- Keeps three leads in place, side by side, where they cross a sheet-metal roof inside a crane hook.
- Height is measured from the roof's upper face, and depth forward from the body's middle plane.
- The leads are 2, 3 and 4 mm thick, at depths of 25, 29.5 and 35 mm. Their centres run 4.5 mm above the roof.
- The roof is 2 mm thick, and has a 3.2 mm hole at a depth of 18 mm, reached from below.
- The front plate's inner face is at a depth of 40 mm. A tie nearby keeps the leads below 9 mm.
- Vibration and some rain; no load beyond the leads' weight.
- Each hook has two, so 200 a year.

A small block with three slots is enough. I sinter it from PA12, as 200 a year don't justify a mould and nylon doesn't chafe the leads.

The slots are open at the bottom. The block goes down over the leads, and the roof closes the slots, so no separate strap is needed. Each slot is 0.4 mm wider than its lead, which guides the lead without pinching it. The walls between them are 1.6 mm.

The block is 10 mm wide and 8.5 mm high, which leaves 1.8 mm over the tallest slot. It ends 1 mm short of the front plate.

At the other end a 2.3 mm pilot hole takes a 2.9 mm tapping screw from below. The hole goes right through, so the screw can use the full height.

The model, in OpenSCAD:

```openscad
// Loom clip. Stands on the liner's roof at y = 0, and holds the three cables that cross to the left leg.

$fn = 96;
eps = 0.01;

SHEET = 2;
LINER_ROOF = 16;
BOARD_PILOT_D = 2.3;
LOOM_Y = 21.5;
LOOM = [  // the diameter of each lead in the clip, and its z
    [2, 25],    // encoder
    [3, 29.5],  // left lamps
    [4, 35],    // motor
];
LOOM_CLIP_SIZE = [10, 8.5, 39];
LOOM_CLIP_FROM = 13;
LOOM_SCREW_Z = 18;

width = LOOM_CLIP_SIZE[0];
height = LOOM_CLIP_SIZE[1];
end = LOOM_CLIP_SIZE[2];

// A box between two values on each axis.
module block(xs, ys, zs) {
    translate([xs[0], ys[0], zs[0]])
        cube([xs[1] - xs[0], ys[1] - ys[0], zs[1] - zs[0]]);
}

difference() {
    block([-width / 2, width / 2], [0, height], [LOOM_CLIP_FROM, end]);

    for (lead = LOOM) {
        d = lead[0] + 0.4;
        z = lead[1];
        block([-width / 2 - eps, width / 2 + eps],
              [-eps, LOOM_Y - LINER_ROOF - SHEET / 2 + d / 2],
              [z - d / 2, z + d / 2]);
    }

    translate([0, -eps, LOOM_SCREW_Z])
        rotate([-90, 0, 0])
            cylinder(d = BOARD_PILOT_D, h = height + 2 * eps);
}
```
